- Link that ends a chamber door's swing at 110° and helps to hold it there.
- Datum: a 5 mm upright dowel in the door, on which it turns.
- A second 5 mm dowel, in the fixed front plate, is 17.8 mm away with the door shut and pumped down, and 203.6 mm at full swing. The link then lies 52° off the fore-and-aft line.
- It starts in a blind pocket in the door, whose floor is 9 mm in front of the door's dowel, and passes through a window in the plate; both are 9 mm high and 58 wide. It runs back between two ribs 82 mm apart, which are 32 mm from the fixed dowel on the hinges' side and 50 on the other.
- A sprung ball, 4.5 mm across, points down from the plate, 16 mm beside the fixed dowel towards the hinges. It stands out 1.5 mm, from 8.4 above the window's lower edge.
- Forcing the open door pulls with 1.1 kN; slamming is similar.
- No grease; 50,000 swings. 100 a year.

The link must slide dry on metal and soften the stop, so I mill it from acetal plate, 8 mm thick in the 9 mm window and pocket. All cuts come from one side.

One end has a 5.4 mm hole for the door's dowel. A slot of the same width has its end centres 14.8 and 203.4 mm from it, so the fixed dowel never bottoms when the door is shut, and meets the slot's end at 110°.

At 16 mm wide, the link has 83 mm² left beside the slot. The pull of 1.1 kN gives 13 MPa there, low for acetal.

Near the far end a small ear, R5, reaches out under the ball and has a conical dimple 3.6 mm across. The top edge is bevelled at 30°, 1 mm high, so the ball can climb on before it drops in. An R4 fillet joins the ear to the link.

The model, in build123d:

```python
"""Stay."""

from math import radians, tan
from build123d import *

PLATE_T = 15
GAP = 2
STAND_OFF = 0.3
DOOR_W = 450
DOOR_X = -STAND_OFF
LEAF_T = 9
KNUCKLE_R = 6.5
PIN_X, PIN_Y = DOOR_X - LEAF_T / 2, DOOR_W / 2 + KNUCKLE_R + 1
FLOAT, SWING = 1.15, 110  # the door's way from its stop until the seal is squeezed only 0.2, and its swing
RAMP = 30
STAY_Y = 115
STAY_W = 16
STAY_T = 8
STAY_SLOT = 5.4
EYE_X, GUIDE_X = DOOR_X - 8, GAP + PLATE_T / 2
DOWEL_D = 5
STAY_OPEN = Vector(PIN_X - FLOAT - GUIDE_X, PIN_Y - STAY_Y) + Vector(EYE_X - PIN_X, STAY_Y - PIN_Y).rotate(Axis.Z, -SWING)
STAY_L, STAY_SLANT = STAY_OPEN.length - (STAY_SLOT - DOWEL_D) / 2, STAY_OPEN.get_angle(Vector(-1, 0))
STAY_SLOT_FROM = GUIDE_X - EYE_X - 3  # the dowel never bottoms under vacuum
DETENT_OFF = 16
DIMPLE_D = 3.6
EAR_R = 5
EAR_FILLET = 4
STAY_BEVEL = 1
DIMPLE = Vector(STAY_OPEN.length, 0) + Vector(0, DETENT_OFF).rotate(Axis.Z, STAY_SLANT)
DOWN = (Align.CENTER, Align.CENTER, Align.MAX)


def stay_outline():
    with BuildSketch() as outline:
        with Locations((STAY_L / 2, 0)):
            SlotCenterToCenter(STAY_L, STAY_W)
        with Locations(DIMPLE):
            Circle(EAR_R)
        fillet(outline.vertices().filter_by(lambda v: abs(v.X - DIMPLE.X) < EAR_R).group_by(Axis.Y)[0], EAR_FILLET)
    return outline.sketch


with BuildPart() as stay:
    extrude(stay_outline(), STAY_T)
    top = stay.faces().sort_by(Axis.Z)[-1]
    chamfer(top.edges(), STAY_BEVEL / tan(radians(RAMP)), STAY_BEVEL, reference=top)  # the ball's ramp
    with BuildSketch():
        with Locations(((STAY_SLOT_FROM + STAY_L) / 2, 0)):
            SlotCenterToCenter(STAY_L - STAY_SLOT_FROM, STAY_SLOT)
        Circle(STAY_SLOT / 2)
    extrude(amount=STAY_T, mode=Mode.SUBTRACT)
    with Locations((DIMPLE.X, DIMPLE.Y, STAY_T)):
        Cone(0, DIMPLE_D / 2, DIMPLE_D / 2, align=DOWN, mode=Mode.SUBTRACT)

result = stay.part
```
